Needed 12 times a year, this member spans the two legs of a cutting bridge and guides a 25 kg carriage along its front, within 0.2 mm of sag. From its middle and its own axis, the legs stand 1180 mm to each side and offer four M10 threads each, 60 mm across the machine by 80 mm along it, reached only from above; the right leg also has two 8 mm pins, 30 mm to each side of its centre, while the left one may sit up to 1.5 mm off either way. Two rail seats, mild steel strips 25 mm wide and 72 mm apart, are welded along the front, centred 11 mm above the axis, and end stops take M8 screws at 1217 mm to each side, 35 mm above and below that line; tapped plates 10 mm thick, welded inside the front wall, hold these screws. With its 3 mm end caps the bridge may be 2500 mm wide.

The seats need a flat front from 37.5 mm below the axis to 59.5 mm above it. A 140 x 140 x 4 box tube is flat to 62 mm; a 120 mm one stops at 52 mm. S235 takes the welds, and the tube is sawn to 2494 mm to leave room for the caps.

Stiffness follows without effort: 250 N at mid-span gives 250 x 2360³/(48 x 210000 x 6.5e6) = 0.05 mm.

The lower wall has 11 mm holes and two 8.1 mm pin holes at the right leg, which sets the position. At the left leg the holes are 13 mm, so an M10 screw has 1.5 mm to spare each way. Above every screw the top wall has a 22 mm hole that lets head, washer and key through. Four 9 mm holes in the front take the stops. The leg holes are drilled after welding, because the seats' welds shrink the tube.

CAD program (FreeCAD, mm):

```python
"""Beam."""

import FreeCAD as App
import Part
from FreeCAD import Vector

BACK = Vector(0, 1, 0)
UP = Vector(0, 0, 1)
DOWN = Vector(0, 0, -1)
BOTH = (-1, 1)
CLEAR = {3: 3.4, 4: 4.5, 5: 5.5, 6: 6.6, 8: 9, 10: 11}
CAP_T = 3
CUT_W = 2000
OVERRUN = 10
FRAME_W = 2500
SIDE = (140, 120, 4)
SIDE_X = (FRAME_W - SIDE[0]) / 2
BUFFER_H = 15
BUFFER_POST = 40  # under the left buffer of the beam: it stops the flame 60 short of the side tube
X_STOP_HOLE = 42
X_STOP_PITCH = 70
BEAM = (140, 140, 4)
BEAM_Z = 865
BEAM_BOLTS = (60, 80)
DOWEL_D = 8
ACCESS_D = 22
GAUGE_HOLE = 13
X_RAIL_Z = 876
CARRIAGE = (260, 320, 12)
X_TRAVEL = CUT_W + 2 * OVERRUN


def grid(a, b, centre=(0, 0)):
    return [(centre[0] + i * a / 2, centre[1] + j * b / 2) for i in BOTH for j in BOTH]


def row(pitch, count):
    return [(k - (count - 1) / 2) * pitch for k in range(count)]


def level(spots, z):
    return [(x, y, z) for x, y in spots]


def holes(part, d, depth, spots, way=UP):
    return part.cut([Part.makeCylinder(d / 2, depth, Vector(*p), way) for p in spots])


def rounded_bar(w, h, radius, length):
    bar = Part.makeBox(length, w, h, Vector(-length / 2, -w / 2, -h / 2))
    return bar.makeFillet(radius, [e for e in bar.Edges if abs(e.CenterOfMass.x) < 0.001])


def cross_tube(section, length):
    w, h, wall = section
    outside = rounded_bar(w, h, 2 * wall, length)
    inside = rounded_bar(w - 2 * wall, h - 2 * wall, wall, length)
    return outside.cut(inside)


LEFT_SCREWS, RIGHT_SCREWS = (grid(*BEAM_BOLTS, (s * SIDE_X, 0)) for s in BOTH)
BEAM_SCREWS = LEFT_SCREWS + RIGHT_SCREWS
X_STOP_X = (X_TRAVEL + CARRIAGE[0] + BUFFER_POST) / 2 + BUFFER_H
X_STOP_SCREWS = grid(2 * (X_STOP_X + X_STOP_HOLE), X_STOP_PITCH, (0, X_RAIL_Z))
BEAM_DOWELS = [(SIDE_X + x, 0) for x in row(BEAM_BOLTS[0], 2)]

beam = cross_tube(BEAM, FRAME_W - 2 * CAP_T)
beam = holes(beam, CLEAR[10], BEAM[2], level(RIGHT_SCREWS, -BEAM[1] / 2))
beam = holes(beam, GAUGE_HOLE, BEAM[2], level(LEFT_SCREWS, -BEAM[1] / 2))
beam = holes(beam, DOWEL_D + 0.1, BEAM[2], level(BEAM_DOWELS, -BEAM[1] / 2))
beam = holes(beam, ACCESS_D, BEAM[2], level(BEAM_SCREWS, BEAM[1] / 2), DOWN)
beam = holes(beam, CLEAR[8], BEAM[2], [(x, -BEAM[0] / 2, z - BEAM_Z) for x, z in X_STOP_SCREWS], BACK)

result = beam
Part.show(result)
```
